We need the floor of an indoor transport robot, 20 a year. Everything inside stands on it. Datum: robot centre, with the plate's top 17 mm above the ground.

- Octagonal walls surround it, 542 mm across flats inside.
- Four wheels on the x and y axes: radius 60, axle 60 above ground, from 224.5 to 265.5 mm out. They move 5 up and 1.5 down. A fixed screen ends 222.2 mm out.
- Two guide posts per wheel at 201 out, 35 to each side. Each has a hexagonal end, 7 across flats and 2.5 long, and must not turn while it is screwed down.
- On each diagonal, feet for M5 at 256, ±40, and for M4 at 261, ±92. Towing brings up to 470 N.
- A camera looks down at the centre through 81 mm.
- A fan draws air in from below through 57 mm; it leaves behind each motor, 50 to 86 mm out, and under the computer, 173 to 209 mm out on one diagonal.
- Two battery trays stand on opposite diagonals, each over an opening of 44 x 130 mm centred 191 out.
- Units are fitted from above, at positions in their hole list.

All the interfaces lie in one plane, so this is a flat 3 mm sheet of 6061, laser-cut and anodised. At 20 a year no tool pays, and the cutter makes every opening in one run.

The octagon is 541 mm across flats, 0.5 mm inside the walls all round. The wheel notches start 222.5 mm out, just past the screen, and are 96 mm wide. At the plate's top a wheel in full droop is 87 mm wide, so more than 4 mm stays free on each side.

Each guide post gets a hexagonal hole, 7.25 across flats, which stops it turning. The plate is 0.5 mm thicker than the post's end is long, so the screw clamps the plate and does not bottom on the post.

Units fitted from above need standing threads, so nearly all their holes are sized for press-in studs of M4 and M5. Seven slots of 36 x 7 mm behind each motor, and two under the computer, let the air out.

The model, in CadQuery:

```python
"""Base plate. The origin is the robot's centre, on the plate's underside, 14 mm above the ground."""

import math

import cadquery as cq

CLEAR = {3: 3.4, 4: 4.5, 5: 5.5}
FAN_NUT_HOLE = 5.4
NUT_ROOM = 6.5
APOTHEM = 275
CORNER_R = 4
WALL_T = 4
BASE_T = 3
INSIDE = APOTHEM - WALL_T
BASE_APOTHEM = INSIDE - 0.5
WALL_FEET = [(261, -92), (261, 92)]
BRACKET_FEET = [(256, -40), (256, 40)]
WELL_FEET = [(241, -80), (241, 80)]
BAFFLE_T = 1.2
BAFFLE_GAP = 1
BAFFLE_FIT = 0.3
WHEEL_R = 60
GAP_TO = 182
DRIVE_END = 220
BAFFLE_FACE = DRIVE_END + BAFFLE_GAP + BAFFLE_T
GUIDE_AT = (GAP_TO + DRIVE_END) / 2
GUIDE_Y = 35
GUIDE_SPIGOT_AF = 7
GUIDE_PLAY = 0.25
GUIDES = [(GUIDE_AT, side * GUIDE_Y) for side in (-1, 1)]
MOTOR_D = 80
GUARD_R = MOTOR_D / 2 + 2
GUARD_T = 2
VENT_AT, VENT_L, VENT_W, VENT_PITCH, MOTOR_VENTS, COMPUTER_VENTS = 68, 36, 7, 10, 7, 2  # slots in the base plate
GUARD_FEET = [(70, GUARD_R + GUARD_T + NUT_ROOM), (115, -GUARD_R - GUARD_T - NUT_ROOM)]
CONTROLLER_AT = 130
CONTROLLER_FEET = [(x, y) for x in (-22, 22) for y in (-29, 29)]
POST_AT = 73.5
VIEW_D = 81
SHROUD_D = 87
SHROUD_FEET = SHROUD_D / 2 + NUT_ROOM
PACK_AT = 191
PACK_POST = 85
TRAY_WINDOW = (44, 130)  # in the base plate
CONTACTOR_AT = (200, 0)
CONTACTOR_FEET = [(-24, 23), (24, -23)]
CARRIER_LEGS = [((156, 62), (156, 77)), ((231, 63), (249, 63))]
CHOPPER_AT, CHOPPER = (194, 52), (52, 44, 36)
CONVERTER_AT, CONVERTER = (191, 86), (48, 22, 60)
CHARGER_AT, CHARGER = (241, -85), (26, 28, 20)  # the charge switch
FAN_AT = (194, -60)
FAN_PITCH = 50
FAN_BORE = 57
COMPUTER_AT = 191
BUFFERS = [(x, y) for x in (-21, 21) for y in (-40, 40)]
RADIO_AT, RADIO = (203, 72), (50, 22, 62)
RECEIVER_AT, RECEIVER = (203, -70), (50, 22, 60)
SIDES = range(4)
DRIVE = [cq.Location((0, 0, 0), (0, 0, 1), 90 * k) for k in SIDES]  # x runs out along a wheel's axle
FACE = [cq.Location((0, 0, 0), (0, 0, 1), 45 + 90 * k) for k in SIDES]  # x runs out along a diagonal
COMPUTER_FACE = FACE[1]
POWER_FACE = FACE[3]


def spots(places, points):
    """The points, laid out in each of the places."""
    return [place * cq.Location(cq.Vector(x, y)) for place in places for x, y in points]


CONTROLLERS = spots(FACE, [(CONTROLLER_AT, 0)])
PACKS = spots([FACE[0], FACE[2]], [(PACK_AT, 0)])
POSTS = spots(FACE, [(POST_AT, 0)]) + spots(PACKS, [(0, -PACK_POST), (0, PACK_POST)])
CONTACTOR, CHOPPER_PLACE, CONVERTER_PLACE, CHARGER_PLACE, FAN_PLACE = spots([POWER_FACE], [CONTACTOR_AT, CHOPPER_AT, CONVERTER_AT, CHARGER_AT, FAN_AT])
RADIO_PLACE, RECEIVER_PLACE = spots([COMPUTER_FACE], [RADIO_AT, RECEIVER_AT])
BUFFER_PLACES = spots(spots([COMPUTER_FACE], [(COMPUTER_AT, 0)]), BUFFERS)
FAN_SCREWS = spots([FAN_PLACE], [(side * FAN_PITCH / 2, side * FAN_PITCH / 2) for side in (-1, 1)])


def unit_feet(size):
    """The two holes in a boxed unit's corners."""
    return [(side * (size[0] / 2 - NUT_ROOM), side * (size[1] / 2 - NUT_ROOM)) for side in (-1, 1)]


def mirrored(half):
    """An outline from its half at +y."""
    return half + [(x, -y) for x, y in reversed(half)]


UNITS = [(CHOPPER_PLACE, CHOPPER), (CONVERTER_PLACE, CONVERTER), (CHARGER_PLACE, CHARGER), (RADIO_PLACE, RADIO), (RECEIVER_PLACE, RECEIVER)]
CONTROLLER_STUDS = spots(CONTROLLERS, CONTROLLER_FEET)
SHROUD_STUDS = spots(FACE, [(SHROUD_FEET, 0)])
GUARD_STUDS = spots(DRIVE, GUARD_FEET)
UNIT_STUDS = [stud for place, size in UNITS for stud in spots([place], unit_feet(size))] + spots([CONTACTOR], CONTACTOR_FEET)
CARRIER_STUDS = spots([POWER_FACE], mirrored([stud for leg, stud in CARRIER_LEGS]))
FOOT_STUDS = CONTROLLER_STUDS + SHROUD_STUDS + GUARD_STUDS + UNIT_STUDS + CARRIER_STUDS
WELL_STUDS = spots(DRIVE, WELL_FEET)
GUIDE_FEET = spots(DRIVE, GUIDES)
BRACKET_SCREWS = spots(FACE, BRACKET_FEET)
WALL_SCREWS = spots(FACE, WALL_FEET)


def vent_row(x, count):
    """The middles of a row of vents."""
    return [(x, (i - (count - 1) / 2) * VENT_PITCH) for i in range(count)]


def over_corners(flats, sides):
    """A regular polygon's diameter over its corners, from its width over the flats."""
    return flats / math.cos(math.pi / sides)


def copies(tool, places):
    return cq.Workplane("XY").newObject([tool.val().moved(place) for place in places])


wheel_slot = (
    cq.Workplane("XY")
    .box(WHEEL_R + 10, 96, BASE_T, centered=(False, True, False))
    .edges("|Z")
    .fillet(4)
)
tray_window = (
    cq.Workplane("XY")
    .rect(*TRAY_WINDOW)
    .extrude(BASE_T)
    .edges("|Z")
    .fillet(6)
)
guide_socket = (
    cq.Workplane("XY")
    .polygon(6, over_corners(GUIDE_SPIGOT_AF + GUIDE_PLAY, 6))
    .extrude(BASE_T)
    .edges("|Z")
    .fillet(0.5)
)

base = (
    cq.Workplane("XY")
    .polygon(8, over_corners(2 * BASE_APOTHEM, 8))
    .extrude(BASE_T)
    .rotate((0, 0, 0), (0, 0, 1), 22.5)
    .edges("|Z")
    .fillet(CORNER_R)
    .cut(copies(wheel_slot, spots(DRIVE, [(BAFFLE_FACE + BAFFLE_FIT, 0)])))
    .cut(copies(tray_window, PACKS))
    .cut(copies(guide_socket, GUIDE_FEET))
)
base = base.pushPoints([(0, 0)]).circle(VIEW_D / 2).cutBlind(BASE_T)

# the air comes in here
base = base.pushPoints([FAN_PLACE]).circle(FAN_BORE / 2).cutBlind(BASE_T)

# and leaves behind the rotors and under the computer
vents = spots(DRIVE, vent_row(VENT_AT, MOTOR_VENTS)) + spots([COMPUTER_FACE], vent_row(COMPUTER_AT, COMPUTER_VENTS))
base = base.pushPoints(vents).slot2D(VENT_L, VENT_W).cutBlind(BASE_T)

for places, diameter in (
    (FOOT_STUDS + BUFFER_PLACES, 4),
    (WELL_STUDS + POSTS, 5),
    (FAN_SCREWS, FAN_NUT_HOLE),
    (WALL_SCREWS, CLEAR[4]),
    (BRACKET_SCREWS, CLEAR[5]),
):
    base = base.pushPoints(places).circle(diameter / 2).cutBlind(BASE_T)

result = base
```
